- One of two rear doors of a coil winder's control cabinet. Air may enter only through filters, so the door must seal against dust and wire clippings.
- Datum: X from the middle between the doors, Y outward from the fixed frame's sealing face, Z up from the lower rail.
- Opening: X to 497, Z 0 to 453. The other door's edge is at X -2.
- Sealing frame: clear inside X 24 to 471, Z 26 to 427.
- Foam seal, 12 wide and 12 high, carried by the door; it wants squeezing by a quarter to a third.
- Two hinges: pins at X 495, Y 16, Z 73 and 380. Their leaves lie on the door's outer face, at Y 10. It swings 110°.
- Quarter-turn lock with a 22 mm thread at X 45, Z 226.5. Its cam grips behind the frame's middle bar.
- Earth stud M6, welded to the door's inner face at X 440, Z 173. A wire from it bonds the door to the cabinet's frame.
- Opened for service only. 150 a year.

The seal decides the door's depth. With the outer face at Y 10 and 1.5 mm sheet, 8.5 mm remain for the 12 mm foam, which is squeezed by 3.5 / 12 = 29%.

- **Form.** A shallow tray, 491 x 445 mm, laser-cut and bent from DC01. The rim stiffens the edges between the hinges and the single lock, which would otherwise bow away from the foam.
- **Rim.** 9.5 mm deep, so it ends 0.5 mm before the frame. The foam always touches first, and a hard push cannot crush it much further.
- **Gaps.** 4 mm to the opening and to the other door. The door laps the frame by 22 mm all round, enough for the seal's 12 mm.
- **Hinges.** The door weighs about 2.7 kg. Its 27 N act 247 mm from the pins, which loads each hinge sideways with 27 x 247 / 307 = 22 N.
- **Lock.** One 22.3 mm hole.

It is painted after the hinge leaves and the earth stud are welded on. The stud is masked, so that its wire lug meets bare metal.

The part in FreeCAD (millimetres):

```python
"""Right door.

It is drawn in the machine's coordinates, where the brief's datum lies at X 0, Y 1050, Z 157.
The result is then moved to an origin of its own, which lies at X 247.5, Y 5.3, Z 4 from the brief's datum.
"""

import FreeCAD as App
import Part
from FreeCAD import Vector
import math

RIGHT = Vector(1, 0, 0)
BACK = Vector(0, 1, 0)
UP = Vector(0, 0, 1)


def mid(span):
    return (span[0] + span[1]) / 2


def size(span):
    return span[1] - span[0]


def inset(span, by):
    return (span[0] + by, span[1] - by)


SHEET = 1.5
DEPTH = 1060
DOOR_X, DOOR_Z, DOOR_RIM = (2, 493), (161, 606), 9.5
LOCK_AT = (45, mid(DOOR_Z))
WAY = {"x": RIGHT, "z": UP}


def folded(axis, span, us, floor, rim, thickness):
    """Sheet bent to a U whose floor spans us, with an inside radius of one thickness."""

    def point(u, y):
        return Vector(u, y, span[0]) if axis == "z" else Vector(span[0], y, u)

    def line(a, b):
        return Part.LineSegment(point(*a), point(*b)).toShape()

    def arc(a, b, c):
        return Part.Arc(point(*a), point(*b), point(*c)).toShape()

    inner, outer = thickness, 2 * thickness
    left, right = inset(us, outer)  # centres of the bends
    bend = floor - outer
    k = math.sqrt(0.5)
    u0, u1 = us
    i0, i1 = inset(us, thickness)
    inside = floor - thickness

    section = Part.Wire([
        line((u0, rim), (u0, bend)),
        arc((u0, bend), (left - outer * k, bend + outer * k), (left, floor)),
        line((left, floor), (right, floor)),
        arc((right, floor), (right + outer * k, bend + outer * k), (u1, bend)),
        line((u1, bend), (u1, rim)),
        line((u1, rim), (i1, rim)),
        line((i1, rim), (i1, bend)),
        arc((i1, bend), (right + inner * k, bend + inner * k), (right, inside)),
        line((right, inside), (left, inside)),
        arc((left, inside), (left - inner * k, bend + inner * k), (i0, bend)),
        line((i0, bend), (i0, rim)),
        line((i0, rim), (u0, rim)),
    ])
    return Part.Face(section).extrude(WAY[axis] * size(span))


p = folded("z", inset(DOOR_Z, 2 * SHEET), DOOR_X, DEPTH, DEPTH - DOOR_RIM, SHEET)
p = p.fuse(folded("x", inset(DOOR_X, 2 * SHEET), DOOR_Z, DEPTH, DEPTH - DOOR_RIM, SHEET)).removeSplitter()
p = p.cut(Part.makeCylinder(22.3 / 2, SHEET, Vector(LOCK_AT[0], DEPTH - SHEET, LOCK_AT[1]), BACK))

# the origin lies in the middle of the underside; datum is where that lies in the machine
datum = Vector(mid(DOOR_X), 1055.3, DOOR_Z[0])
result = p.translated(-datum)
Part.show(result)
```
